A horizontal arm carries a robotic hand beside its post. Datum: the post's face, with heights from the arm's axis.

- At 0 the arm butts against the post. An M5 screw comes through the post on the axis and reaches 11 mm into the arm.
- A corner bracket and a joining plate need M4 fixings in front at 9 and 28 mm, and behind at 9, 66 and 85 mm.
- The hand's ring has a socket 20.3 mm square up to 132 mm, with an M4 fixing from below at 124.5 mm.
- Beyond that the ring is shallower, up to 170.3 mm: 20.3 mm wide from 10 mm below the axis to 2.6 below it, then 8.4 mm wide up to 3.2 above it. A vertical M5 screw passes at 165 mm and holds the hand.

The tendons pull down with 200 N at 210 mm, or 325 N if all are blocked. 10 a year.

M4 fixings on three sides suggest 20 x 20 slotted profile: bought slot nuts go wherever they're needed, and nothing has to be drilled for them. I saw 170 mm of black anodised 6063-T6.

At the post the moment is 325 x 210 = 68 N m at worst. The profile has about 7,100 mm⁴, so the stress is 68,000 x 10 / 7,100 = 96 MPa, well below yield. The core's hole is tapped M5, 14 mm deep, for the screw that needs 11.

The last 38 mm are milled down to 2.9 mm above the axis. That height lies within the side slots' 6.2 mm openings, so the upper flanges come away whole. What stays is the lower half and the 7.8 mm core, which fits the ring's stepped pocket. A 5.5 mm hole at 165 mm lets the hand's screw through, so the hand is bolted through metal and not to the nylon ring alone.

The arm is stressed most where the milling starts, at 132 mm. The moment there is up to 325 x 78 = 25 N m. What stays of the section has about 1,400 mm⁴, and its top lies 7.5 mm from its neutral axis, so the stress is 25,350 x 7.5 / 1,400 = 136 MPa. 6063-T6 yields at 170 MPa or more: it holds even with all tendons blocked, but with only a quarter to spare.

The part in CadQuery (millimetres):

```python
"""Beam. Its top is toward -x."""

import math
import cadquery as cq

CLEAR = {2: 2.4, 3: 3.4, 4: 4.5, 5: 5.5, 6: 6.6}
WRIST_SCREW_X = -13
PROFILE, SLOT, SLOT_LIP, SLOT_WIDE, SLOT_DEEP, CORE_HOLE = 20, 6.2, 1.6, 11, 6.1, 4.2  # 20 x 20, slot 6
HAND_X = 188
SOCKET_X = 125
SOCKET_LENGTH = 19
SOCKET_END = 2
BEAM_END = SOCKET_X + SOCKET_LENGTH - SOCKET_END
TENON, TENON_TOP = 38, 2.9  # the beam runs on inside the ring, milled down to this height above its axis, and the first wrist screw goes through it
CORE_THREAD = 14
FAR = 60


def sin(degrees):
    return math.sin(math.radians(degrees))


def cos(degrees):
    return math.cos(math.radians(degrees))


def profile_outline():
    """One T-slot in each face."""
    half, lip = PROFILE / 2, PROFILE / 2 - SLOT_LIP
    floor, web = half - SLOT_DEEP, 1.06
    side = [(half - 1, -half), (half, 1 - half), (half, -SLOT / 2), (lip, -SLOT / 2), (lip, -SLOT_WIDE / 2), (SLOT_WIDE / 2 + web, -SLOT_WIDE / 2), (floor, web - floor),
            (floor, floor - web), (SLOT_WIDE / 2 + web, SLOT_WIDE / 2), (lip, SLOT_WIDE / 2), (lip, SLOT / 2), (half, SLOT / 2)]
    return [(round(x * cos(a) - y * sin(a), 2), round(x * sin(a) + y * cos(a), 2)) for a in range(0, 360, 90) for x, y in side]


BEAM_LENGTH = BEAM_END + TENON - PROFILE / 2
TENON_HOLE = HAND_X + WRIST_SCREW_X - PROFILE / 2


def profile(length):
    return (
        cq.Workplane("XY")
        .polyline(profile_outline()).close()
        .moveTo(0, 0).circle(CORE_HOLE / 2)
        .extrude(length)
    )


core_thread = cq.Workplane("XY").circle(5 / 2).extrude(CORE_THREAD)
above_tenon = (
    cq.Workplane("XY", origin=(-FAR, -FAR, BEAM_LENGTH - TENON))
    .box(FAR - TENON_TOP, 2 * FAR, TENON, centered=False)
)
wrist_screw = (
    cq.Workplane("YZ", origin=(-TENON_TOP, 0, TENON_HOLE))
    .circle(CLEAR[5] / 2)
    .extrude(PROFILE)
)

result = profile(BEAM_LENGTH).cut(core_thread).cut(above_tenon).cut(wrist_screw)
```
